The cutting body of a hand-cranked cheese grater is a hollow drum. Shreds must pass into it and leave by its open ends.

- End collars: one at each end, 40 mm outside, with bores of 38.4 and 37.6 mm. Their square ends face each other 41 mm apart, and this piece is butt welded between them.
- A press plate stops at a radius of 21.6 mm from the drum axis; the drum can move 0.3 mm toward it.
- Food: hard cheese, chocolate and nuts, in pieces up to 35 mm wide, centred on the drum, to be cut across their full width. The drum cuts in one direction only.
- Loads: 1.9 N·m from the crank, 87 N from the food.
- Food contact, daily dishwasher.
- Make 200,000 a year.

Teeth are easiest to raise in flat strip, so the shell starts as 0.4 mm 304. Holes are pierced, a hood is raised at each one, and the blank is bent round between the rows and seam welded. This calls for straight rows, 18° apart within a group, with plain bands at the seam and ends.

The shell is 39.2 mm outside and 38.4 mm inside, so its edge lands on both collars.

There are 112 teeth, in four groups of four rows. Each hood rises 1.2 mm to a sheared lip, with a half-round hole 2.8 mm wide ahead of it for the shred. The tips reach a radius of 20.8 mm, which leaves at least 0.5 mm to the plate.

Teeth are 4.4 mm apart, and the next row is shifted by 2.2 mm. Neighbouring flanks cross 0.7 mm up, so no ridge stays uncut. The outermost teeth span 38.8 mm, enough for the 35 mm piece.

The model, in FreeCAD:

```python
"""Drum shell."""

import FreeCAD as App
import Part
from FreeCAD import Vector

SHELL_R = 19.6
SHELL_T = 0.4
SHELL_L = 41
SEAM_GAP = 0.1
TOOTH_L, TOOTH_W, TOOTH_H, LAND_SAG = 3.6, 3, 1.2, 0.04  # the hoods have flat sides and stand on flat lands
THROAT_D = 2.8  # a half-round hole ahead of each lip lets the shred in
TOOTH_PITCH, GROUPS, ROW_ANGLE = 4.4, 4, 18  # the rows run straight, as the shell is bent between them, to within 0.1 of round
ROWS = [(0, 5), (-3.5, 8), (-4, 9), (-3.5, 6)]  # first tooth in pitches from the middle, number of teeth


def teeth():
    """Each tooth's angle from the seam and its place along the drum."""
    return [(group * 360 / GROUPS + (row + 1) * ROW_ANGLE, (first + k) * TOOTH_PITCH)
            for group in range(GROUPS) for row, (first, count) in enumerate(ROWS) for k in range(count)]


def prism(points, direction):
    """A closed outline, extruded."""
    return Part.Face(Part.makePolygon(points + points[:1])).extrude(direction)


def hood():
    """A tooth's hood, solid, on its land; it rises along X to its sheared lip, a cutting wedge that leads toward +Y."""
    wedge = prism(
        [Vector(x, y, -TOOTH_L / 2) for x, y in
         [(-SHELL_T, -TOOTH_W / 2), (0, -TOOTH_W / 2), (TOOTH_H, TOOTH_W / 2), (-SHELL_T, TOOTH_W / 2)]],
        Vector(0, 0, TOOTH_L),
    )
    gable = prism(
        [Vector(x, TOOTH_W, z) for x, z in
         [(-SHELL_T, -TOOTH_L / 2), (0, -TOOTH_L / 2), (TOOTH_L / 2, 0), (0, TOOTH_L / 2), (-SHELL_T, TOOTH_L / 2)]],
        Vector(0, -2 * TOOTH_W, 0),
    )
    return wedge.common(gable).Solids[0]


def throat():
    """The hole ahead of a lip."""
    start = Vector(-TOOTH_H, TOOTH_W / 2, -THROAT_D / 2)
    middle = Vector(-TOOTH_H, TOOTH_W / 2 + THROAT_D / 2, 0)
    end = Vector(-TOOTH_H, TOOTH_W / 2, THROAT_D / 2)
    outline = Part.Wire([Part.Arc(start, middle, end).toShape(), Part.LineSegment(end, start).toShape()])
    return Part.Face(outline).extrude(Vector(2 * TOOTH_H, 0, 0))


def at_teeth(form):
    """The form, repeated at every tooth."""
    return [form.rotated(Vector(0, 0, 0), Vector(0, 0, 1), -angle).translated(Vector(0, 0, z)) for angle, z in teeth()]


land = SHELL_R - LAND_SAG
bottom = Vector(0, 0, -SHELL_L / 2)

passage = hood().translated(Vector(land - SHELL_T, 0, 0)).fuse(throat().translated(Vector(land, 0, 0))).removeSplitter()

drum = Part.makeCylinder(SHELL_R, SHELL_L, bottom)
drum = drum.fuse(at_teeth(hood().translated(Vector(land, 0, 0))))
drum = drum.cut(Part.makeCylinder(SHELL_R - SHELL_T, SHELL_L, bottom))
drum = drum.cut(at_teeth(passage))
drum = drum.cut(Part.makeBox(2 * SHELL_R, SEAM_GAP, SHELL_L, Vector(0, -SEAM_GAP / 2, -SHELL_L / 2)))

result = drum.removeSplitter()
Part.show(result)
```
